Behind a toy robot's clear visor, this part hides the electronics, shows two ring-shaped eyes with unlit pupils, and stops light from leaking between them.

Datum (mm): middle of the head, x left, y rearward, z up; depth is inward from the face.

- Face: half-width 41.7, top 29.5, bottom −24, exponents 2.15/2.7; 36.8 deep, exponent 3.05.
- Visor back: depth 2.05.
- Shell opening: 1.0 outside this half outline (x,z): (0,6.3), (6,7.6), (14,9.2), (21,8.1), (26.1,5.2), (28.7,0.4), (26.1,−3.8), (20.5,−7), (13.8,−8.4), (7.8,−6.9), (3.7,−3.9), (0,−2.3).
- Light rings: 12.8 outside and 8.64 inside at their rear, on x ±15.8, z 0. They drop in from the front and need a seat at y −29.8.
- Lamp board: front face y −20.5, where bosses in the head stop it; it backs the mask.
- A 67 N push on the visor may pass through.
- Yearly need: 200,000.

One ABS moulding does the hiding, the light wells and the pupils. Its front plate is 1.3 mm thick, follows the face at a depth of 2.1 mm and stays 0.1 mm inside the shell's opening.

Behind each eye a tube runs back to the lamp board, so one eye's lamps can't light the other. The tubes are 15.4 mm across at the board and 13 inside at the ring's seat. Each end has about 49 mm², so a 67 N push that falls wholly on one eye is about 1.4 MPa, which ABS bears easily. The board can hold the mask without screws, with 0.05 mm of play behind the visor.

Each pupil has to hang in the middle of its well. A spoke 1.4 mm wide carries it from above and below, and the spoke's front, at y −29.8, is also the light ring's seat. The pupil is cored from behind to save thickness.

The wells taper both ways from that seat, so the two halves of the injection mould meet there and no slide is needed.

The model, in build123d:

```python
"""Eye mask. It lies behind the lens. Its wells keep each eye's light apart, and spokes carry the pupils."""

import math
from collections import namedtuple
from functools import cache
from build123d import *

Y = Vector(0, 1, 0)
SIDES = (1, -1)  # left, right
DRAFT = 0.7
WALL = 2.0  # head and torso shells
RIB = 1.4
PLAY = 0.1
Form = namedtuple("Form", "half mid top bottom full_top full_bottom apex depth full side")
FACE = Form(41.7, 0, 29.5, -24, 2.15, 2.7, 0, 36.8, 3.05, -1)
LENS = ((0, 6.3), (6, 7.6), (14, 9.2), (21, 8.1), (26.1, 5.2), (28.7, 0.4), (26.1, -3.8), (20.5, -7), (13.8, -8.4), (7.8, -6.9), (3.7, -3.9), (0, -2.3))
LENS_FLANGE = 0.9
EYE_X, EYE_D, PUPIL_D = 15.8, 13, 8.4
EYE_SEAT = -29.8
EYE_BOARD_Y = -20.5
CUT = Mode.SUBTRACT


def lean(length, degrees=DRAFT):
    return length * math.tan(math.radians(degrees))


def around(middle, size):
    return middle - size / 2, middle + size / 2


def block(x, y, z):
    (x0, x1), (y0, y1), (z0, z1) = sorted(x), sorted(y), sorted(z)
    return Solid.make_box(x1 - x0, y1 - y0, z1 - z0, Plane((x0, y0, z0)))


def peg(at, way, d, length, draft=DRAFT):
    """A boss or a hole, d across at its start; it widens along the way by the draft."""
    plane = Plane(at, z_dir=way)
    return Solid.make_cone(d / 2, d / 2 + lean(length, draft), length, plane) if draft else Solid.make_cylinder(d / 2, length, plane)


def both_sides(half):
    """The whole outline from its +x half."""
    return (*half, *((-c[0], *c[1:]) for c in reversed(half) if c[0]))


def flowing(half, start, end, grow=0.0, draft=DRAFT):
    """A prism along y whose outline is a spline through a half outline that runs clockwise from the top."""
    points = [Vector(x, 0, z) for x, z in both_sides(half)]
    steps = [(b - a).length for a, b in zip(points, points[1:] + points[:1])]
    normals = [((p - points[k - 1]).normalized() + (points[(k + 1) % len(points)] - p).normalized()).cross(Y).normalized() for k, p in enumerate(points)]
    knots = [sum(steps[:k]) for k in range(len(points) + 1)]
    ends = ((start, grow), (end, grow + lean(abs(end - start), draft)))
    return Solid.make_loft([Wire([Edge.make_spline([p + n * g + Y * y for p, n in zip(points, normals)], periodic=True, parameters=knots)]) for y, g in ends], ruled=True)


def rim(form, inset, y, size=1.0):
    """A shell's outline at y, drawn in by inset and scaled about its apex."""
    points, count = [], 36
    for k in range(count):
        c, s = math.cos(a := math.tau * (k - 7) / count), math.sin(a)
        n, high = (form.full_top, form.top - form.mid) if s > 0 else (form.full_bottom, form.mid - form.bottom)
        n += inset * (n - 2) / 20
        r = (abs(c) ** n + abs(s) ** n) ** (-1 / n)
        points.append(Vector((form.half - inset) * r * c * size, y, form.apex + (form.mid + (high - inset) * r * s - form.apex) * size))
    return Wire([Edge.make_spline(points, periodic=True, parameters=list(range(count + 1)))])


@cache
def dome(form, inset=0.0):
    """The body of a half shell, drawn in by inset, lofted from a little past the seam to its apex."""
    depth, n = form.depth - inset, form.full + inset * (form.full - 2) / 20
    taper = lean(1, 1) / (form.apex - form.bottom)
    rows = [(-0.125 * depth, 1)]
    for k in range(13):
        c, s = math.cos(a := math.radians(7.2 * k)), math.sin(a)
        r = (c**n + s**n) ** (-1 / n)
        rows.append((depth * r * s, r * c))
    return Solid.make_loft([rim(form, inset, form.side * y, size * (1 - taper * y)) for y, size in rows])


@cache
def beyond(form, inset):
    """All that lies outside that dome, on its side of the seam."""
    return block((-70, 70), (-form.side * 2.5, form.side * 70), (-70, 110)).cut(dome(form, inset))


def skin(form, outer, inner, within):
    """The layer of a shell between two insets, within a prism."""
    return (within & dome(form, outer)).cut(dome(form, inner))


def rooted(form, *ribs, inset=WALL - 0.6):
    """Ribs and bosses, trimmed to end inside a shell's wall."""
    return [s for rib in ribs for s in rib.cut(beyond(form, inset)).solids()]


with BuildPart() as part:
    add(skin(FACE, WALL + PLAY, WALL + 1.4, flowing(LENS, -40, -15, LENS_FLANGE)))
    for s in SIDES:
        x = s * EYE_X
        add(rooted(FACE, peg((x, EYE_BOARD_Y, 0), -Y, EYE_D + 2.4, 20), inset=WALL + 0.7))
        add([peg((x, EYE_SEAT, 0), way, EYE_D, 12) for way in (Y, -Y)], mode=CUT)
        add(peg((x, EYE_SEAT + RIB, 0), -Y, PUPIL_D, 12, -DRAFT) & dome(FACE, WALL + PLAY))
        add(block(around(x, RIB), (EYE_SEAT, EYE_SEAT + RIB), around(0, EYE_D + 1)))
        add(peg((x, EYE_SEAT - 1.8, 0), Y, PUPIL_D - 3, 6), mode=CUT)

result = part.part
```
